Each robot arm has two shoulder cheeks, left and right, open on their outer sides. Please close them, preferably with one design: 6,000 a year.

Take the shoulder axis at the cheek's rim as datum, with x across, y up and z outward.

The rim's outline is a 24.8 radius about the axis, running down to y = -51 and widening there to x = ±25.3, with 1.8 corner radii. A lip stands on it, 1.2 high and set in 1.2 from the outline. Level with the lip's top are five 1.6 holes, at (0, 20.5), (±19.2, -18.5) and (±19.2, -36).

In one cheek, three lead connectors stand up to z = 5.85, within x ±9.1 and y -33.5 to -21.5. Nothing else keeps them down. The fixed base passes underneath at y = -51.5.

Hands and sleeves brush the cover all day, and it comes off whenever the arm is serviced.

The connectors set the depth. They reach 5.85 mm, and with 0.25 mm of play and a 2.1 mm wall the cover comes to 8.2 mm. Its ceiling then acts as their lid.

Outline and holes are symmetrical about the vertical, so one piece fits both cheeks and one mould makes all 6,000. I choose PC-ABS, injection moulded without slides.

The edge rises straight for about 3 mm, then bevels in by 4.8 mm over the last 5 mm, so that sleeves slide off it. The creases are rounded to 1.5 mm outside. A land 1.05 mm thick closes round the cheek's lip with 0.15 mm of play.

The five screws lie close to the edge. Their 6.2 mm bosses run fully into the wall, because a narrow slit between boss and wall would need a weak sliver of steel in the mould. The 4.1 mm wells for the screw heads break out through the bevel.

The part in CadQuery (millimetres):

```python
"""Shoulder cover."""

from math import acos, atan2, cos, degrees, hypot, radians, sin, tan
import cadquery as cq

THIN = 2.1
DRAFT = 0.6
CORE_DRAFT = 1.1
LIP = 1.2
LAND = 1.05
REVEAL = 0.1
BEVEL_RISE = 5
CREASE_R = 1.5
COVE = 1.2
CLEAR_D, WELL_D, WELL_BOSS_D, WELL_FLOOR = 2.3, 4.1, 6.2, 1.7  # screw wells
TABLE_BOTTOM = -51
CHEEK_R = 24.8
CHEEK_SEAM = 36.3
CHEEK_FACE = 44.5
CHEEK_BEVEL = 4.8
CHEEK_SCREWS = [(0, 20.5)] + [(x, y) for x in (-19.2, 19.2) for y in (-18.5, -36)]


def lean(height, draft=DRAFT):
    return abs(height) * tan(radians(draft))


def polar(r, angle, centre=(0, 0)):
    return (centre[0] + r * cos(radians(angle)), centre[1] + r * sin(radians(angle)))


def belt_normals(circles):
    """The outward directions of a belt's straight runs, each from one circle to the next."""
    pairs = zip(circles, circles[1:] + circles[:1])
    return [degrees(atan2(b[1] - a[1], b[0] - a[0]) - acos((a[2] - b[2]) / hypot(b[0] - a[0], b[1] - a[1]))) for a, b in pairs]


def belt(circles, z):
    """The outline stretched round circles (x, y, r), given anticlockwise, at height z."""
    normals = belt_normals(circles)
    path = cq.Workplane("XY", origin=(0, 0, z))
    for i, (a, before, after) in enumerate(zip(circles, normals[-1:] + normals, normals)):
        start, middle, end = [polar(a[2], before + (after - before) % 360 * k / 2, a) for k in range(3)]
        path = path.lineTo(*start) if i else path.moveTo(*start)
        path = path.threePointArc(middle, end)
    return path.close().val()


def cheek_outline(inset):
    """A fork arm: round about its axis, widening by the draft down to its root."""
    corner = 1.8 + 0.5 * inset
    x = CHEEK_R + lean(TABLE_BOTTOM) - inset - corner
    y = TABLE_BOTTOM + inset + corner
    return [(0, 0, CHEEK_R - inset), (-x, y, corner), (x, y, corner)]


def stack(levels):
    """A ruled body through the belt round the circles at each level (z, circles)."""
    return cq.Workplane(obj=cq.Solid.makeLoft([belt(circles, z) for z, circles in levels], True))


def bevelled(inset, face, bevel, rise=BEVEL_RISE):
    """Levels of a drafted wall that bevels in to a flat face, or of the surface that lies inset inside it."""
    slope = atan2(bevel, rise)
    knee, top, draft = face - rise - inset * tan(slope / 2), face - inset, CORE_DRAFT if inset else DRAFT
    return [(0, inset), (knee, inset + lean(knee, draft)),
            (top, lean(knee) + bevel + inset * tan(radians(45) - slope / 2))]


def cover_form(depth, bevel, inset):
    """The cover's outer or inner skin, with the two creases of its bevel rounded."""
    return (
        stack([(z, cheek_outline(i)) for z, i in bevelled(inset, depth, bevel)])
        .edges()
        .filter(lambda e: abs(e.startPoint().z - e.endPoint().z) < 0.01 < e.Center().z)
        .fillet(COVE if inset else CREASE_R)
    )


def wall_boss(x, y, d, tip, root):
    """A screw boss, run fully into the nearest wall so that it leaves no slit."""
    left, _, right = belt_normals(cheek_outline(THIN))
    toward = 90 if x == 0 else right if x > 0 else left
    beyond = polar(d, toward, (x, y))
    return stack([(z, [(x, y, r), (*beyond, r)]) for z, r in [(tip, d / 2), (root, d / 2 + lean(root - tip))]])


def wells(spots, seat, mouth):
    """Screw pockets from mouth down to a floor that bears on the other piece at seat."""
    floor = seat + WELL_FLOOR
    pockets = (
        cq.Workplane("XY", origin=(0, 0, floor))
        .pushPoints(spots)
        .circle(WELL_D / 2)
        .extrude(mouth - floor, taper=-DRAFT)
    )
    clearance = (
        cq.Workplane("XY", origin=(0, 0, seat))
        .pushPoints(spots)
        .circle(CLEAR_D / 2)
        .extrude(WELL_FLOOR)
    )
    return pockets, clearance


def make_cover(depth, bevel, screws):
    room = cover_form(depth, bevel, THIN)
    for x, y in screws:
        room = room.cut(wall_boss(x, y, WELL_BOSS_D, LIP, depth))
    room = room.union(stack([(0, cheek_outline(LAND)), (LIP, cheek_outline(LAND + 0.02))]))

    cover = cover_form(depth, bevel, 0)
    cover = cover.cut(cq.Workplane("XY").box(200, 200, 2 * REVEAL))
    cover = cover.cut(room)
    for holes in wells(screws, LIP, depth):
        cover = cover.cut(holes)
    return cover


result = make_cover(CHEEK_FACE - CHEEK_SEAM, CHEEK_BEVEL, CHEEK_SCREWS)
```
